The core of a 60 mm roller wheel ties two side plates together and passes the drive to them. Datum: the wheel's centre; sizes in mm.
- Side plates: 1.5 thick, inner faces at ±13.5, centred on 17.2 bores, each with four 2.9 holes on a 24 circle for M2.5 x 6 screws.
- Drive: a 12 mm hexagon on the axis, its corners turned to 13 diameter, enters from the inboard side and ends 8 short of the centre. It has an M4 thread in its end.
- An M4 x 12 cap screw, put in from outside, must hold the wheel on and let it off with one key.
- Rollers turn round the core and come within 18 of the axis.
- Loads: 17.5 N on the wheel, 13 N sideways at its rim and 0.4 N m, reversing.
- Four to a robot, 400 a year, indoors.

The plates need true, parallel seats and a common centre, which a lathe gives. The hub is turned from 6061-T6 bar, and the pocket and tapped holes are milled.

The body is 30 mm in diameter, so the rollers pass it by 3 mm. Its shoulders lie 27 mm apart, and a 17 mm spigot beyond each one centres a plate and ends flush with it. The four M2.5 threads at each end are 6 mm deep, for 4.5 mm of screw.

The hexagon pocket is 7 mm deep and 12.1 mm across flats. Its 2 mm corner radii let a small end mill cut it, and they still clear the drive's turned corners. Behind it stands a 4 mm web with a 4.5 mm hole. The cap screw clamps this web and reaches 8 mm into the drive. A 10 mm bore from outside takes the screw's head and the key.

The model, in CadQuery:

```python
"""Wheel hub. The coupling enters from -z, its screw from +z."""

from math import cos, radians, sin, tan
import cadquery as cq

CLEAR = {2: 2.2, 2.5: 2.9, 3: 3.4, 4: 4.5, 5: 5.5}  # clearance holes
TAP_DRILL = {2: 1.6, 2.5: 2.05, 3: 2.5, 4: 3.3}
DRILL_POINT = 118
WHEEL_W = 30
PLATE_T = 1.5
PLATE_Z = WHEEL_W / 2 - PLATE_T  # a plate's inner face, from the middle of the wheel
HUB_D, HUB_SPIGOT_D, HUB_SCREW, HUB_SCREWS, HUB_SCREW_CIRCLE = 30, 17, 2.5, 4, 12
HUB_TAPPED, HUB_DRILLED, HUB_CHAMFER = 6, 8, 0.4
HUB_POCKET, HUB_POCKET_PLAY, HUB_POCKET_R, HUB_WEB, HUB_BORE = 7, 0.1, 2, 4, 10
COUPLING_AF = 12
COUPLING_THREAD = 4
HUB_HOLES = [(HUB_SCREW_CIRCLE * cos(a), HUB_SCREW_CIRCLE * sin(a)) for a in (radians(360 * (k + 0.5) / HUB_SCREWS) for k in range(HUB_SCREWS))]


def tapped_hole(size, tapped, drilled):
    """A blind tapped hole from z = 0 downward, with the drill's point."""
    r = TAP_DRILL[size] / 2
    return (
        cq.Workplane("XZ")
        .polyline([(0, 0), (0, -drilled - r / tan(radians(DRILL_POINT / 2))), (r, -drilled), (r, -tapped), (size / 2, -tapped), (size / 2, 0)])
        .close()
        .revolve(360, (0, 0, 0), (0, 1, 0))
    )


floor = HUB_POCKET - WHEEL_W / 2
spigot = (
    cq.Workplane("XY")
    .circle(HUB_SPIGOT_D / 2)
    .extrude(WHEEL_W / 2, both=True)
    .faces("|Z")
    .edges()
    .chamfer(HUB_CHAMFER)
)
corner_r = (COUPLING_AF + HUB_POCKET_PLAY) / 2 / cos(radians(30))
pocket = (
    cq.Workplane("XY", origin=(0, 0, -WHEEL_W / 2))
    .polyline([(corner_r * cos(radians(a)), corner_r * sin(radians(a))) for a in range(30, 390, 60)])
    .close()
    .extrude(HUB_POCKET)
    .edges("|Z")
    .fillet(HUB_POCKET_R)
)
hole = tapped_hole(HUB_SCREW, HUB_TAPPED, HUB_DRILLED).val()
screws = (
    cq.Workplane("XY", origin=(0, 0, PLATE_Z))
    .pushPoints(HUB_HOLES)
    .eachpoint(lambda loc: hole.moved(loc), useLocalCoordinates=True)
)

hub = (
    cq.Workplane("XY")
    .circle(HUB_D / 2)
    .extrude(PLATE_Z, both=True)
    .faces("|Z")
    .edges()
    .chamfer(HUB_CHAMFER)
    .union(spigot)
    .faces(">Z")
    .workplane(origin=(0, 0, 0))
    .cboreHole(CLEAR[COUPLING_THREAD], HUB_BORE, WHEEL_W / 2 - floor - HUB_WEB)
    .cut(pocket)
)
# the pocket's mouth, inside the spigot's rim
mouth = cq.selectors.BoxSelector(
    (-7.5, -7.5, -WHEEL_W / 2 - 0.1), (7.5, 7.5, -WHEEL_W / 2 + 0.1), boundingbox=True
)
hub = (
    hub.faces("<Z")
    .edges(mouth)
    .chamfer(HUB_CHAMFER)
    .cut(screws)
    .cut(screws.rotate((0, 0, 0), (1, 0, 0), 180))
)

result = hub
```
